- The middle of a robot's forearm, between the elbow casting and the wrist-end casting.
- Datum: elbow axis, x along the forearm.
- The neighbours end at x = 102 and x = 266.5. Both show a rounded outline there, 58.8 wide and 53 deep, which must run on without a step.
- Each neighbour has a spigot 50.8 x 42.8 with 15.9 mm corners, reaching 22 mm into this piece. It has two M4 threads 11 mm from the seam, at 7 mm either side of the middle, in the hidden 58.8 mm wide face.
- Loose wires pass through the middle.
- Load: up to 250 N m of bending across the 58.8 mm width, in a stop on the brake.
- Its mass hangs on the shoulder drive, so it should be light.
- Painted with its neighbours; splashes.
- 500 a year.

The ends need thick walls for sockets and screws, and the middle should be thin. An extrusion would carry the sockets' walls of up to 5 mm, and the stock to mill them, over its whole length. A sand casting in A356 can change its wall, and it takes paint like the cast neighbours.

- **Length:** 164.5 mm, seam to seam.
- **Middle:** 3.5 mm wall. Taken as an ellipse, which is weaker than the real outline, it has a section modulus of 7300 mm³, so 250 N m gives 34 MPa.
- **Sockets:** milled 51 x 43 and 23 deep at both ends. That leaves 0.1 mm a side for adhesive and 1 mm behind the spigot, so the seams close first. The walls there are 3.9 mm at the sides, 3.3 mm where the outline rounds off toward the visible face, and 5 mm at the middle of the two wide faces.
- **Screws:** two countersunk M4 at each end hold the joint while the adhesive sets and back it up later. The face falls away to the sides, by 0.8 mm at the heads' outer edges, so heads sunk only 0.2 mm under its middle line would stand up to 0.6 mm proud there. The countersinks therefore go 0.6 mm deeper: the heads lie 0.8 mm under the middle line and are flush at their outer edges. Under the countersinks, 2 mm of the 5 mm wall is left.

The core runs straight through and is held at both open ends.

The model, in CadQuery:

```python
"""Forearm tube. z runs along the elbow axis: the tube's middle lies at z = 66, and its hidden face looks toward -z."""

import math
import cadquery as cq

FOREARM = 338.5
WIDE, DEEP, EDGE = 60, 53, 34
SPIGOT = (51, 43, 16)
TOP, SEAM, WALL = 92.5, 102, 3.5
DRAFT, CROWN = 0.025, 750  # lean of the covers' walls; an arm's outer and under faces fall by y squared over CROWN
SPIGOT_L = 22
COLLAR = 6
SPIGOT_SCREWS = 7
SUNK = 0.2  # countersunk heads lie this far under the places from which their holes are drawn
SPIGOT_SUNK = 0.6  # the spigot screws' places lie this far under the face's middle line, as the face falls by 0.8 at the heads' outer edges
FORE_END = FOREARM - 72
SOCKET_L = SPIGOT_L + 1
MIDDLE = TOP - DEEP / 2


def blend(a, b, reach):
    """The larger of two distances, rounded off where they come within reach of each other."""
    return max(a, b) + reach * max(1 - abs(a - b) / reach, 0) ** 3 / 6


def outside_arm(y, z, wall):
    """How far a point lies outside the arm's section, with its crowned outer and under faces."""
    under, crown = TOP - DEEP, y * y / CROWN
    side = blend(abs(y) - WIDE / 2, under - z + crown, EDGE - wall) + wall
    return blend(side + DRAFT * blend(z - TOP + 42, 0, 16), z - TOP + crown + wall, EDGE - 1.5 * wall)


def half_section(wall, count=28):
    """(y, z) along half of the arm's section, from its under face to its outer face."""

    def edge(start, along, across):
        far, step = 0, 4
        while step > 1e-5:
            y, z = across * (far + step), start + along * (far + step)
            far, step = (far + step, step) if outside_arm(y, z, wall) < 0 else (far, step / 2)
        return across * far, start + along * far

    near, far = edge(MIDDLE, -1, 0)[1], edge(MIDDLE, 1, 0)[1]
    centre = (near + far) / 2
    stretch = (far - centre) / edge(centre, 0, 1)[0]
    return [edge(centre, -stretch * math.cos(math.pi * k / count), math.sin(math.pi * k / count)) for k in range(count + 1)]


def forearm_bar(wall, x0, x1):
    half = half_section(wall)
    other = [(-y, z) for y, z in reversed(half)]
    ways = [(half[1][0], 0), (-half[-2][0], 0)]
    steps = list(range(len(half)))
    return (
        cq.Workplane("YZ", origin=(x0, 0, 0))
        .spline(half, tangents=ways, parameters=steps, scale=False)
        .spline(other, tangents=ways[::-1], parameters=steps, scale=False)
        .wire()
        .extrude(x1 - x0)
    )


def along_arm(size, x0, x1, less=0):
    """A rounded bar along the middle of an arm."""
    return (
        cq.Workplane("XY")
        .box(x1 - x0, size[0] - less, size[1] - less, centered=(False, True, True))
        .edges("|X")
        .fillet(size[2] - less / 2)
        .translate((x0, 0, MIDDLE))
    )


def countersunk(m, d, depth):
    """What a countersunk hole takes away, drilled upward from z = 0."""
    head = round(2.24 * m + 2 * SUNK, 2)
    return (
        cq.Workplane("XZ")
        .polyline([(0, -0.1 * head), (0.6 * head, -0.1 * head), (d / 2, (head - d) / 2), (d / 2, depth), (0, depth)])
        .close()
        .revolve(360, (0, 0, 0), (0, 1, 0))
    )


casting = (
    forearm_bar(0, SEAM, FORE_END)
    .cut(forearm_bar(WALL, SEAM + SPIGOT_L + COLLAR, FORE_END - SPIGOT_L - COLLAR))
    .cut(along_arm(SPIGOT, SEAM, FORE_END, 3))
)

for x in (SEAM, FORE_END - SOCKET_L):
    casting = casting.cut(along_arm(SPIGOT, x, x + SOCKET_L))

# The two screws through each spigot, on the arm's hidden face
screw = countersunk(4, 4.5, 6.5)
for x in (SEAM + SPIGOT_L / 2, FORE_END - SPIGOT_L / 2):
    for y in (SPIGOT_SCREWS, -SPIGOT_SCREWS):
        casting = casting.cut(screw.translate((x, y, TOP - DEEP + SPIGOT_SUNK)))

result = casting
```
